The left footplate of a wheelchair lies on a cross bar while the user sits, and folds up beside the leg so that the user can walk.

Datum: the hinge axis, at the middle of its block; x forward along the axis, y toward the chair's middle, z up.

- Hinge block: 36 mm long, with an 8 mm pin fixed in it, from x = -52 to 48. A disc spring 0.7 mm high goes between block and plate at the front and brakes the fold.
- Bar: 19 mm wide, centred on x = 0, running along y, its top at z = -10.
- The leg's face is at y = -10.5; the chair's middle at y = 217.5, where the other plate begins.
- It folds through 90 degrees.
- A 100 kg user may step on it, with 981 N centred up to 50 mm ahead of the bar's middle.
- Wet shoes, daily wiping, low mass.
- 200 a year.

At 200 a year a mould does not pay for a flat plate, so I mill it from 20 mm ABS, which needs no paint and does not chill bare feet.

It is 150 mm long and reaches 213 mm inward, 4.5 mm short of the middle. From below it is pocketed, 8 mm deep, to a 12 mm skin on thin ribs. Stepping 40 mm ahead of the bar's edge makes 39 N m. Skin and ribs together carry this with about 12 MPa at the ribs' lower edges; ABS bears about 40. But behind the bar only the pin, at the plate's outer edge, holds it down, so the same 39 N m twists the plate between foot and pin. That sets the skin's thickness: with deeper pockets and a 3.5 mm skin, the open plate would get about 50 MPa of shear there, and ABS bears about 23. The 12 mm skin brings the shear to about 6 MPa and adds 0.2 kg. The plate then weighs 0.45 kg and pulls at its hinge with 0.45 N m; the disc spring's 0.75 N m still holds it.

The hinge edge is rounded to nearly half the thickness, so it turns clear of the leg. Its notch is 36.7 mm long: the block plus the disc spring. The pin's hole is 8.3 mm, loose on the pin, and is drilled from the rear end only, 106 mm deep, so the front edge stays closed.

Seven grooves, 0.8 mm deep, give wet soles some grip.

CAD program (build123d, mm):

```python
"""Footplate left. It is the right plate mirrored, so here the chair's middle lies toward -y, against the brief's y."""

import math
from functools import cache
from build123d import *

def facing(way, *points):
    """Places of holes and screws: each has +Z pointing out of the work, along way."""
    return [Location(Plane(p, z_dir=way)) for p in points]


MINUS_X = (-1, 0, 0)
BLOCK_L = 36
FLAP_T, FLAP_SKIN, FLAP_FROM, FLAP_TO, FLAP_L = 20, 12, -55, 95, 213  # the skin takes the twist between foot and pin
FLAP_SPRING_GAP = 0.7
TREADS, TREAD_FROM, TREAD_TO, TREAD_W, TREAD_DEEP = [16 + 18 * k for k in range(-3, 4)], 35, 181, 3.2, 0.8


def outline(*corners):
    """A face from corners (x, y) or (x, y, radius)."""
    points, rounds = [Vector(c[0], c[1]) for c in corners], []
    for k, p in enumerate(points):
        back, on = (points[k - 1] - p).normalized(), (points[(k + 1) % len(points)] - p).normalized()
        r, half = (corners[k][2] if len(corners[k]) > 2 else 0), math.radians(back.get_angle(on)) / 2
        rounds.append((p + back * r / math.tan(half), p + (back + on).normalized() * (r / math.sin(half) - r), p + on * r / math.tan(half), r))
    edges = []
    for (start, middle, end, r), following in zip(rounds, rounds[1:] + rounds[:1]):
        if r:
            edges.append(Edge.make_three_point_arc(start, middle, end))
        if (following[0] - end).length > 1e-6:
            edges.append(Edge.make_line(end, following[0]))
    face = Face(Wire(edges))
    return face if face.normal_at().Z > 0 else -face


def profile(*corners):
    """The half section (radius, z) of a round piece, for revolving about Z."""
    return Plane.XZ * outline(*corners)


def drill(places, d, depth, sink=0):
    """Holes of diameter d, countersunk to sink."""
    mouth = [(sink / 2, 0), (d / 2, (d - sink) / 2)] if sink else [(d / 2, 0)]
    with Locations(*places):
        add(Solid.revolve(profile((0, 0), *mouth, (d / 2, -depth), (0, -depth)), 360, Axis.Z), mode=Mode.SUBTRACT)


def footplate_plan():
    edge, rear, front = -FLAP_T / 2, -BLOCK_L / 2, BLOCK_L / 2 + FLAP_SPRING_GAP
    return outline((FLAP_FROM, edge), (rear, edge), (rear, 15, 5), (front, 15, 5), (front, edge), (FLAP_TO, edge), (FLAP_TO, 150, 60), (FLAP_TO - 28, FLAP_L, 14),
                   (FLAP_FROM, FLAP_L, 18))


@cache
def make_footplate_right():
    half = FLAP_T / 2
    with BuildPart() as plate:
        extrude(footplate_plan(), half, both=True)
        fillet(plate.edges().filter_by(Axis.X).group_by(Axis.Y)[0], half - 0.01)
        with BuildSketch(Plane.XY.offset(-half)):
            for x0, x1, last in ((FLAP_FROM + 3, -20.5, FLAP_L - 7), (-18, 18, FLAP_L - 7), (20.5, 56, FLAP_L - 7), (58.5, FLAP_TO - 3, 0)):
                for y0, y1 in ((18, 60), (62.5, 104), (106.5, 144), (146.5, last))[:4 if last else 3]:
                    add(outline((x0, y0, 5), (x1, y0, 5), (x1, y1, 5), (x0, y1, 12 if y1 == last and x0 < -50 else 5)))
            add(outline((58.5, 146.5, 5), (FLAP_TO - 3, 146.5, 5), (FLAP_TO - 26, FLAP_L - 13, 5), (58.5, FLAP_L - 13, 5)))
        extrude(amount=FLAP_T - FLAP_SKIN, mode=Mode.SUBTRACT)
        with BuildSketch(Plane.XY.offset(half)):
            with Locations(*[(x, (TREAD_FROM + TREAD_TO) / 2) for x in TREADS]):
                SlotCenterToCenter(TREAD_TO - TREAD_FROM, TREAD_W, rotation=90)
        extrude(amount=-TREAD_DEEP, mode=Mode.SUBTRACT)  # non-slip grooves
        drill(facing(MINUS_X, (FLAP_FROM, 0, 0)), 8.3, 106)
    return plate.part


result = mirror(make_footplate_right(), Plane.XZ)
```
